Needed: the piece that holds a wearer's left thigh to the carbon tube of a knee exoskeleton. Datum in mm: knee axis and drive plane; u toward the hip, v forward, w outward.
- Tube: 48 across, axis at v = 42, w = 0; the piece slides on from the hip end and is glued.
- Two carbon sheets, 0.25 thick and 100 wide, form the thigh bearing's faces. Outer: radius 80, crown w = −20, u = 78 to 287. Inner: radius 100, crown w = −27.5, u = 56 to 305.
- A band 154 wide passes between outer sheet and tube.
- Knee frame: a hollow spine behind the tube, v from 0, w = −9 to 15, wall 0.8, ends at u = 182. Continue it to u = 305 and locate in it. The knee frame comes down over this piece afterwards, from the outer side; toward the leg its spine is notched for that at u = 56 to 78, and open from u = 170.
- A 6 mm hose and two thin leads are tied at the hip end and may be tugged.
- Thigh's force: 468 N at u = 161, w = −100, of which 323 N fore and aft.
- Indoors, with sweat; ten a year.

The 323 N acts 100 mm beside the tube's axis, a twist of 32 N m, so the thigh bearing is a sandwich. Ribs of 0.8 mm, in eight cells by thirteen, hold the two carbon sheets apart.

Lattice, saddles and spine come out as one piece in sintered PA12. Ten a year wouldn't pay for a mould, and such hollows would be hard to mould anyway. It is built lying, so that the layers run along spine and cuff.

Hollow saddles at u = 56 to 78 and 287 to 305 are glued on the tube, with 0.2 mm a side. Between them the band has about 4.5 mm under the tube. A 5 mm rib at each end reaches round the tube's leg side toward its front.

The spine is a 0.8 mm shell. A 12 mm lap slips inside the knee frame's spine with 0.2 mm of play and lines the two up. At the hip end a barbed cleat keeps the cable tie from slipping off when the hose is pulled.

The part in FreeCAD (millimetres):

```python
"""Left hip frame."""

import math

import FreeCAD as App
import Part
from FreeCAD import Vector

ROPE_R = 42  # the rope's radius on the pulley, and the tube's lead over the knee axis
SHELL = 0.8
PRINT_GAP = 0.2
LEAD_IN = 0.5
TUBE_D = 48
SPINE_BLEND = 6
CLEAT_AT, CLEAT_SIZE, CLEAT_BARB = (1.5, -5), (8, 3, 6), (2, 1.2)  # on the spine's end; hose and leads are tied to it
SEAM_U = 182  # only the spine's shell parts here; tube and cuff run through
SEAM_LAP, SEAM_ROOT = 12, 2
CUP_IN, CUP_OUT = -9, 15
CUP_EDGE_R = 1.2
CUFF_SKIN = 0.25
CUFF_RAIL, CUFF_RIB, CUFF_CELL = 3.5, 0.8, 15  # the lattice's edge and ribs, and a cell's greatest length
CUFF_LAND, CUFF_SILL = 11, 2.5  # the outer skin's ends are glued on closed lands, solid for so far
CUFF_WALL, CUFF_PLATE = 1.4, 2.2  # the roofs of lands and end blocks, and the blocks' cross walls
THIGH_CUFF_U = (56, 305)
THIGH_CUFF_W = 100
THIGH_CUFF_R = 80
THIGH_CUFF_CROWN = -20
THIGH_CUFF_DEPTH, THIGH_CUFF_INNER_R, THIGH_CUFF_CELLS = 7.5, 100, 8
THIGH_CUFF_CORNERS = (15, 0)  # rear and front
THIGH_SLOT_U = (78, 287)  # the band's way under tube and spine; at each end a hollow saddle is glued on the tube
RIB_T = 5
HORN, HORN_R = (66, -33), 2.5  # the ribs' tips, in v and w
HORN_ROOT = (65, -17)  # from here a rib turns in to the tube, and doesn't run out in a feather
RIB_HEEL, RIB_TOP = -34, -6

CENTRE = (0, THIGH_CUFF_CROWN - THIGH_CUFF_R)
INNER_CENTRE = (0, THIGH_CUFF_CROWN - THIGH_CUFF_DEPTH - THIGH_CUFF_INNER_R)
PITCH = (THIGH_CUFF_W - 2 * CUFF_RAIL + CUFF_RIB) / THIGH_CUFF_CELLS
REACH = THIGH_CUFF_W / 2 + CUFF_RAIL  # the cuff's sections are drawn past its sides, then trimmed


def polar(r, angle, centre=(0, 0)):
    return (centre[0] + r * math.cos(math.radians(angle)), centre[1] + r * math.sin(math.radians(angle)))


def across(point):
    """A point of a section, given in v and w."""
    return Vector(0, point[0], point[1])


def lines(*points):
    return [Part.LineSegment(across(p), across(q)).toShape() for p, q in zip(points, points[1:])]


def arc(r, first, last, centre):
    return Part.Arc(*(across(polar(r, a, centre)) for a in (first, (first + last) / 2, last))).toShape()


def prism(edges, first, last):
    """A closed section, extruded along X."""
    face = Part.Face(Part.Wire(edges))
    face.translate(Vector(first, 0, 0))
    return face.extrude(Vector(last - first, 0, 0))


def tube(more):
    return Part.makeCylinder(TUBE_D / 2 + more, 2 * THIGH_CUFF_U[1], Vector(0, ROPE_R, 0), Vector(1, 0, 0))


def arch(r, centre):
    """In section, all that lies under an arc."""
    side = math.degrees(math.acos(REACH / r))
    left, right = polar(r, 180 - side, centre), polar(r, side, centre)
    floor = THIGH_CUFF_CROWN - THIGH_CUFF_R
    return [arc(r, 180 - side, side, centre)] + lines(right, (REACH, floor), (-REACH, floor), left)


def under(depth):
    """In section, all that lies so far under the cuff's outer face."""
    return arch(THIGH_CUFF_R - depth, CENTRE)


def inside_wall(y):
    """In section, a point within the cuff's outer wall."""
    return (y, CENTRE[1] + math.sqrt((THIGH_CUFF_R - CUFF_WALL) ** 2 - y ** 2))


def block(solid, margin=0):
    """What lies inside the cuff's outline."""
    half = THIGH_CUFF_W / 2 - margin
    plan = Part.makeBox(THIGH_CUFF_U[1] - THIGH_CUFF_U[0], 2 * half, THIGH_CUFF_R,
                        Vector(THIGH_CUFF_U[0], -half, THIGH_CUFF_CROWN - THIGH_CUFF_R / 2))
    for side, corner in zip((-1, 1), THIGH_CUFF_CORNERS):
        if corner:
            plan = plan.makeFillet(corner + margin, [e for e in plan.Edges
                                                     if e.BoundBox.ZLength > 1 and abs(e.CenterOfMass.y - side * half) < 0.01])
    return solid.common(plan)


def cells(solid):
    """A row of cells, open toward the leg, that stay under a roof."""
    ribs = [Part.makeBox(THIGH_CUFF_U[1] - THIGH_CUFF_U[0], CUFF_RIB, 2 * THIGH_CUFF_R,
                         Vector(THIGH_CUFF_U[0], (i - THIGH_CUFF_CELLS / 2) * PITCH - CUFF_RIB / 2, THIGH_CUFF_CROWN - THIGH_CUFF_R))
            for i in range(1, THIGH_CUFF_CELLS)]
    return block(solid, CUFF_RAIL).cut(ribs)


def lattice():
    first, last = THIGH_SLOT_U[0] + CUFF_LAND, THIGH_SLOT_U[1] - CUFF_LAND
    rows = math.ceil((last - first) / CUFF_CELL)
    step = (last - first) / rows
    core = block(prism(under(CUFF_SKIN), *THIGH_CUFF_U))
    core = core.cut(prism(arch(THIGH_CUFF_INNER_R + CUFF_SKIN, INNER_CENTRE), THIGH_CUFF_U[0] - 1, THIGH_CUFF_U[1] + 1))
    holes = []
    for i in range(rows):
        for j in range(THIGH_CUFF_CELLS):
            corner = Vector(first + i * step + CUFF_RIB / 2,
                            (j - THIGH_CUFF_CELLS / 2) * PITCH + CUFF_RIB / 2,
                            THIGH_CUFF_CROWN - THIGH_CUFF_R / 2)
            holes.append(Part.makeBox(step - CUFF_RIB, PITCH - CUFF_RIB, THIGH_CUFF_R / 2, corner))
    core = core.cut(holes)
    for span in ((THIGH_SLOT_U[0] + CUFF_SILL, first - CUFF_RIB / 2), (last + CUFF_RIB / 2, THIGH_SLOT_U[1] - CUFF_SILL)):
        core = core.cut(cells(prism(under(CUFF_SKIN + CUFF_WALL), *span)))
    return core


def spine_section(inset):
    low, high = CUP_IN + inset, CUP_OUT - inset
    return lines((inset, low), (ROPE_R, low), (ROPE_R, high), (inset + LEAD_IN, high), (inset, high - LEAD_IN), (inset, low))


def make_spine():
    """The spine's upper half, with the lap under the knee frame."""
    end = THIGH_CUFF_U[1]
    spine = Part.makeBox(end - SEAM_U, ROPE_R, CUP_OUT - CUP_IN, Vector(SEAM_U, 0, CUP_IN))
    spine = spine.makeFillet(CUP_EDGE_R, [e for e in spine.Edges if e.BoundBox.ZLength < 0.01
                                          and e.CenterOfMass.x > SEAM_U + 0.01 and e.CenterOfMass.y < ROPE_R - 0.01])

    # the spine blends into the tube
    rise = CUP_OUT + SPINE_BLEND
    reach = math.sqrt((TUBE_D / 2 + SPINE_BLEND) ** 2 - rise ** 2)
    centre = (ROPE_R - reach, rise)
    angle = -math.degrees(math.atan2(rise, reach))
    blend = lines((SPINE_BLEND, CUP_OUT), polar(SPINE_BLEND, -90, centre))
    blend.append(arc(SPINE_BLEND, -90, angle, centre))
    blend += lines(polar(SPINE_BLEND, angle, centre), (ROPE_R, 0), (SPINE_BLEND, CUP_OUT))
    spine = spine.fuse(prism(blend, SEAM_U, end - CUP_EDGE_R))

    inside = SHELL + PRINT_GAP
    spine = spine.fuse(prism(spine_section(inside), SEAM_U - SEAM_LAP, SEAM_U + SEAM_ROOT)).removeSplitter()
    spine = spine.cut(prism(spine_section(inside + SHELL), SEAM_U - SEAM_LAP, SEAM_U + 2 * SEAM_ROOT))

    first, last = SEAM_U + SEAM_ROOT, THIGH_SLOT_U[1]
    room = Part.makeBox(last - first, ROPE_R - SHELL, CUP_OUT - CUP_IN - 2 * SHELL, Vector(first, SHELL, CUP_IN + SHELL))
    room = room.makeChamfer(CUP_EDGE_R - SHELL, [e for e in room.Edges
                                                 if e.BoundBox.XLength > 1 and e.CenterOfMass.y < SHELL + 0.01])
    return spine.cut(room)


def saddle_roof():
    """In section, the hollow of a saddle and the cuff under it."""
    inside, r = SHELL + PRINT_GAP, THIGH_CUFF_R - CUFF_SKIN
    heel, bend = inside_wall(RIB_HEEL), (inside, RIB_TOP)
    slope = math.atan2(bend[1] - heel[1], bend[0] - heel[0])
    height = (bend[1] - CENTRE[1]) * math.cos(slope) - (bend[0] - CENTRE[0]) * math.sin(slope)
    foot_angle = math.degrees(slope + math.asin(height / r))  # where the saddle's back meets the cuff
    foot, normal = polar(r, foot_angle, CENTRE), math.degrees(slope) + 270
    side = 180 - math.degrees(math.acos(REACH / (r - CUFF_WALL)))
    top, floor = CUP_OUT - inside - CUFF_WALL, THIGH_CUFF_CROWN - THIGH_CUFF_R
    edges = [arc(r - CUFF_WALL, side, foot_angle, CENTRE), arc(CUFF_WALL, foot_angle + 180, normal, foot)]
    edges += lines(polar(CUFF_WALL, normal, foot), polar(CUFF_WALL, normal, bend))
    edges.append(arc(CUFF_WALL, normal, 360, bend))
    edges += lines(polar(CUFF_WALL, 360, bend), (inside + CUFF_WALL, top), (REACH, top), (REACH, floor), (-REACH, floor),
                   polar(r - CUFF_WALL, side, CENTRE))
    return edges


def make_left_hip_frame():
    """The whole cuff, its two saddles, and the spine's upper half."""
    cuff_end, inside = THIGH_CUFF_U[1], SHELL + PRINT_GAP
    heel, toe = inside_wall(RIB_HEEL), inside_wall(THIGH_CUFF_W / 2)
    top = CUP_OUT - inside
    saddle = [Part.Arc(across(heel), across(inside_wall(0)), across(toe)).toShape()]
    saddle += lines(toe, (toe[0], RIB_TOP), (ROPE_R, top), (inside + LEAD_IN, top), (inside, top - LEAD_IN), (inside, RIB_TOP), heel)
    rib = lines(toe, HORN, HORN_ROOT, (ROPE_R, RIB_TOP), toe)
    ends = ((THIGH_CUFF_U[0], THIGH_SLOT_U[0]), (THIGH_SLOT_U[1], cuff_end))

    frame = lattice()
    for first, last in ends:
        frame = frame.fuse(prism(saddle, first, last))
    frame = frame.fuse(make_spine())
    for first in (THIGH_CUFF_U[0], cuff_end - RIB_T):
        horn = prism(rib, first, first + RIB_T)
        horn = horn.makeFillet(HORN_R, [e for e in horn.Edges
                                        if e.BoundBox.XLength > 1 and e.CenterOfMass.y > HORN_ROOT[0] - 0.01])
        frame = frame.fuse(horn)
    frame = frame.removeSplitter()

    frame = frame.cut(tube(PRINT_GAP))
    for first, last in ends:
        hollow = prism(saddle_roof(), first + CUFF_PLATE, last - CUFF_PLATE).cut(tube(PRINT_GAP + CUFF_WALL))
        frame = frame.cut(cells(hollow))

    # lead-in for the tube
    bore_r = TUBE_D / 2 + PRINT_GAP
    frame = frame.cut(Part.makeCone(bore_r + LEAD_IN, bore_r, LEAD_IN, Vector(THIGH_CUFF_U[0], ROPE_R, 0), Vector(1, 0, 0)))

    v, w = CLEAT_AT
    length, width, height = CLEAT_SIZE
    cleat = Part.makeBox(length, width, height, Vector(cuff_end, v - width / 2, w - height / 2))
    barb_w, barb_h = width + CLEAT_BARB[1], height + 2 * CLEAT_BARB[1]
    barb = Part.makeBox(CLEAT_BARB[0], barb_w, barb_h,
                        Vector(cuff_end + length - CLEAT_BARB[0], v - barb_w / 2, w - barb_h / 2))
    return frame.fuse(cleat.fuse(barb)).removeSplitter()


result = make_left_hip_frame()
Part.show(result)
```
